- Gripping face of a table clamp. It presses up against the underside of a wooden or laminate top with 21 to 35 N and must not slip sideways.
- Datum: x from the clamp's nose, y from the mid-plane, z from its underside.
- Opposite jaw: flat at z 14, 21 mm radius about x 25.5, with a nose 13 wide reaching x 0 and straight flanks that close in by 16.5° a side and end at x 46.5. The two meet when the clamp is empty.
- Carrier: a ribbed arm of 18.85 radius about x 25.5, with like flanks that run on past x 46.5, from a sole at z 2 up to z 11.2. Round recesses, 11.9 across, go down to z 8 at x 16 and 34. In each stands a 5 mm neck up to z 9.2, which takes a screw with an 8 x 0.8 washer and a head 4.8 x 2.1.
- A plunger passes at x 46.8.
- Under load the carrier tips nose-down by an estimated 1°.
- Dry rooms; 400,000 a year.

Grip on a smooth underside calls for an elastomer, so the block is moulded in TPE as a shell over the carrier. All its hollows open up or down, for a straight pull.

The skirt is about 2 mm thick. The face is 2.8 mm thick at the nose and 2.0 mm at the outer end, because it slopes by 1°. The nose touches first, and the face comes flat as the carrier tips.

Two cups sink the screws, so that their heads lie at least 1.3 mm below the face and cannot scratch the table. Each cup has a 1.5 mm floor with a 5.2 mm hole for the neck. The washer stops on the neck and squeezes the floor by 0.3 mm, enough to hold it without crushing.

The block ends at x 46.5, clear of the plunger. The edges of its face are rounded by 1.2 mm.

The model, in FreeCAD:

```python
"""Jaw block."""

from math import asin, cos, degrees, radians, sin, tan

import FreeCAD as App
import Part
from FreeCAD import Vector

SKIN = 2
AXIS_X, BARREL_R, FLANK = 25.5, 21, 16.5  # the egg-shaped plan: a circle and two flanks; the back is as the front
SOLE_Z = 2
JAW_Z = 14
CUT_X = 46.5
LIP_W = 13
LIP_DRAFT = 5
LIP_R = 1.8
JAW_END = CUT_X
NOSE_Z = 7.5
NOSE_BLEND = 1
JAW_ROUND = 1.2
TOE_IN, ARM_Z = 1, 11.2  # the jaw leads with its nose, and lies flat once the carrier tips under load
SOCKET_PLAY = 0.1
JAW_SCREWS = [(16, 0), (34, 0)]
CUP_D = 11.6
CUP_BORE = 8.5
CUP_Z = 8
CUP_FLOOR = 1.5
NECK_D = 5
JAW_FACE = App.Placement(Vector(0, 0, JAW_Z), App.Rotation(Vector(0, 1, 0), TOE_IN))


def draft_over(height):
    """How far a wall with 1 degree of draft closes in over height."""
    return height * tan(radians(1))


def around(center, r, angle):
    return center[0] + r * cos(radians(angle)), center[1] + r * sin(radians(angle))


def flank_y(x, r):
    return (r - (x - AXIS_X) * sin(radians(FLANK))) / cos(radians(FLANK))


def line(start, end):
    return Part.LineSegment(start, end).toShape()


def arc(start, middle, end):
    return Part.Arc(start, middle, end).toShape()


def loft(*plans):
    return Part.makeLoft(list(plans), True, True)


def egg(z, end, inset=0.0):
    """The block's plan without its nose, at z, less inset: round at the start and cut off at end."""
    r = BARREL_R - inset
    x0, y0 = around((AXIS_X, 0), r, 90 - FLANK)
    y1 = flank_y(end, r)
    a, b = Vector(x0, -y0, z), Vector(end, -y1, z)
    c, d = Vector(end, y1, z), Vector(x0, y0, z)
    return Part.Wire([line(a, b), line(b, c), line(c, d), arc(d, Vector(AXIS_X - r, 0, z), a)])


def jaw_plan(z, inset=0.0):
    """Barrel and lip at z, less inset."""
    axis, r, end = (AXIS_X, 0), BARREL_R - inset, JAW_END - inset
    tilt = radians(LIP_DRAFT)

    # the lip's corner, and the blend from the lip into the barrel
    corner = (LIP_R, LIP_W / 2 + LIP_R * tan(tilt) - LIP_R / cos(tilt))
    reach = BARREL_R + NOSE_BLEND
    offset = AXIS_X * sin(tilt) + LIP_W / 2 * cos(tilt) + NOSE_BLEND
    turn = 180 + LIP_DRAFT - degrees(asin(offset / reach))
    blend = around(axis, reach, turn)

    a0, a1 = 180, 90 + LIP_DRAFT
    b0, b1 = LIP_DRAFT - 90, turn - 180
    g1 = 90 - FLANK
    points = [
        around(corner, LIP_R - inset, a0),
        around(corner, LIP_R - inset, (a0 + a1) / 2),
        around(corner, LIP_R - inset, a1),
        around(blend, NOSE_BLEND + inset, b0),
        around(blend, NOSE_BLEND + inset, (b0 + b1) / 2),
        around(blend, NOSE_BLEND + inset, b1),
        around(axis, r, (turn + g1) / 2),
        around(axis, r, g1),
        (end, flank_y(end, r)),
    ]
    half = [Vector(x, y, z) for x, y in points]
    other = [Vector(x, -y, z) for x, y in points]
    return Part.Wire([
        arc(half[0], half[1], half[2]),
        line(half[2], half[3]),
        arc(half[3], half[4], half[5]),
        arc(half[5], half[6], half[7]),
        line(half[7], half[8]),
        line(half[8], other[8]),
        line(other[8], other[7]),
        arc(other[7], other[6], other[5]),
        arc(other[5], other[4], other[3]),
        line(other[3], other[2]),
        arc(other[2], other[1], other[0]),
        line(other[0], half[0]),
    ])


def core_plan(z, r):
    """The nose's core at z, with corners of radius r."""
    x, y = SKIN + 2.5 / 2, 0
    dx, dy = (2.5 - 2) / 2, (LIP_W - 2 * SKIN - 2) / 2
    rect = Part.makePolygon([
        Vector(x - dx, y - dy, z),
        Vector(x + dx, y - dy, z),
        Vector(x + dx, y + dy, z),
        Vector(x - dx, y + dy, z),
        Vector(x - dx, y - dy, z),
    ])
    return rect.makeOffset2D(r).Wires[0]


step = draft_over(JAW_Z - NOSE_Z)
block = loft(jaw_plan(NOSE_Z, step), jaw_plan(JAW_Z))
above = Part.makeBox(200, 200, 10, Vector(-100, -100, 0))
above.Placement = JAW_FACE
block = block.cut(above)
top = max(block.Faces, key=lambda face: face.CenterOfMass.z)
block = block.makeFillet(JAW_ROUND, top.Edges)

# the nose's lower edge is round
mid_x, mid_z = around((JAW_ROUND, NOSE_Z + JAW_ROUND), JAW_ROUND, 225)
p0 = Vector(JAW_ROUND, -LIP_W, NOSE_Z)
p1 = Vector(0, -LIP_W, NOSE_Z + JAW_ROUND)
p2 = Vector(-JAW_ROUND, -LIP_W, NOSE_Z + JAW_ROUND)
p3 = Vector(-JAW_ROUND, -LIP_W, NOSE_Z - JAW_ROUND)
p4 = Vector(JAW_ROUND, -LIP_W, NOSE_Z - JAW_ROUND)
nose_edge = Part.Face(Part.Wire([
    arc(p0, Vector(mid_x, -LIP_W, mid_z), p1),
    line(p1, p2),
    line(p2, p3),
    line(p3, p4),
    line(p4, p0),
])).extrude(Vector(0, 2 * LIP_W, 0))
block = block.cut(nose_edge)

sole = draft_over(JAW_Z - SOLE_Z)
block = block.fuse(loft(egg(SOLE_Z, JAW_END - sole, sole), egg(NOSE_Z, JAW_END - step, step)))

roof = draft_over(ARM_Z - SOLE_Z)
block = block.cut(loft(egg(SOLE_Z, JAW_END + 1, SKIN), egg(ARM_Z, JAW_END + 1 - roof, SKIN + roof)))

# the nose is cored from below
block = block.cut(loft(core_plan(NOSE_Z, 1), core_plan(ARM_Z, 1 - draft_over(ARM_Z - NOSE_Z))))

# cups that sink the screws' heads and washers
for x, y in JAW_SCREWS:
    height = ARM_Z - CUP_Z
    block = block.fuse(
        Part.makeCone(CUP_D / 2, CUP_D / 2 + draft_over(height), height, Vector(x, y, CUP_Z))
    )
for x, y in JAW_SCREWS:
    height = JAW_Z - CUP_Z
    block = block.cut(
        Part.makeCone(CUP_BORE / 2, CUP_BORE / 2 + draft_over(height), height, Vector(x, y, CUP_Z + CUP_FLOOR))
    )
    block = block.cut(Part.makeCylinder(NECK_D / 2 + SOCKET_PLAY, JAW_Z, Vector(x, y, 0)))

result = block.removeSplitter()
Part.show(result)
```
